Until a new transformer is joined to its switchgear, the open mouth of its low-voltage throat has to be covered against rain, dirt and hands on the road and on site. The mouth is an upright steel flange of 1208 × 805 mm with an opening of 1126 × 693 mm, faced with soft foam 6 mm thick, and it has 26 holes of 11 mm on a 1178 × 765 mm border, all centred on the opening. The cover carries only its own weight and the wind of the journey, is taken off once and need not seal for long; 150 a year.

A cover that is used for one journey should be cheap, light and quick to remove. I rout it from 6 mm plywood and paint it black against the wet. At about 650 kg/m³ it weighs 1.224 × 0.821 × 0.006 × 650 = 3.9 kg, so one person can lift it off.

Of the flange's 26 holes it uses 14, each 11 mm across for an M10 bolt: the four at the corners, 1178 × 765 mm apart, three between them along the top and the bottom, at a pitch of 294.5 mm, and two on each side, 76.5 mm above and below the middle. That spares fitting and undoing the other 12. The price is that thin plywood presses the foam firmly only near the bolts. It sheds rain but is no lasting seal, which the brief accepts.

Four bolts at the corners would carry the weight of so light a sheet, but on the road they are too few. At 80 km/h the wind's pressure is about 0.6 × 22² = 290 Pa. If only half of that sucks at a mouth that faces sideways or back, the sheet carries 150 Pa × 0.821 m = 0.123 N/mm. With a stiffness of about 8000 N/mm² along the grain and a section of 821 × 6³ / 12 = 14 800 mm⁴, it would bow between the corner bolts by 5 × 0.123 × 1178⁴ / (384 × 8000 × 14 800) = 26 mm. Its long edges would then lift off the 6 mm foam and let in rain and dirt. With 14 bolts, no two neighbours are more than 306 mm apart. Even if a strip only 100 mm wide along a long edge takes half the load, 0.062 N/mm, it bows between its bolts by just 5 × 0.062 × 294.5⁴ / (384 × 8000 × 1800) = 0.4 mm. The nuts are drawn up until the foam beside them is 4 mm thick, 2 mm less than when free, so the edges stay on it. I ask the throat's designer for 14 M10 × 40 bolts with washers and nuts, in place of four. The sheet measures 1224 × 821 mm and so overhangs the flange by 8 mm all round.

The part in CadQuery (millimetres):

```python
"""Blanking sheet."""

import cadquery as cq

CLEAR = {4: 4.5, 5: 5.5, 6: 6.6, 8: 9, 10: 11, 12: 13.5, 16: 18, 20: 22}
FLANGE_W = 1208
FLANGE_H = 805
FLANGE_EDGE = (15, 20)
BLANK_T = 6
BLANK_OVER = 8

FLANGE_SPAN = (FLANGE_W - 2 * FLANGE_EDGE[0], FLANGE_H - 2 * FLANGE_EDGE[1])

# 14 of the flange's 26 holes, so that wind does not lift the edges off the foam
BLANK_HOLES = [(u * FLANGE_SPAN[0] / 8, v * FLANGE_SPAN[1] / 2) for u in (-4, -2, 0, 2, 4) for v in (-1, 1)]  # top and bottom, with the corners
BLANK_HOLES += [(u * FLANGE_SPAN[0] / 2, v * FLANGE_SPAN[1] / 10) for u in (-1, 1) for v in (-1, 1)]  # sides

result = (
    cq.Workplane("XY")
    .rect(FLANGE_W + 2 * BLANK_OVER, FLANGE_H + 2 * BLANK_OVER)
    .extrude(BLANK_T)
    .faces(">Z")
    .workplane(origin=(0, 0, BLANK_T))
    .pushPoints(BLANK_HOLES)
    .hole(CLEAR[10])
)
```
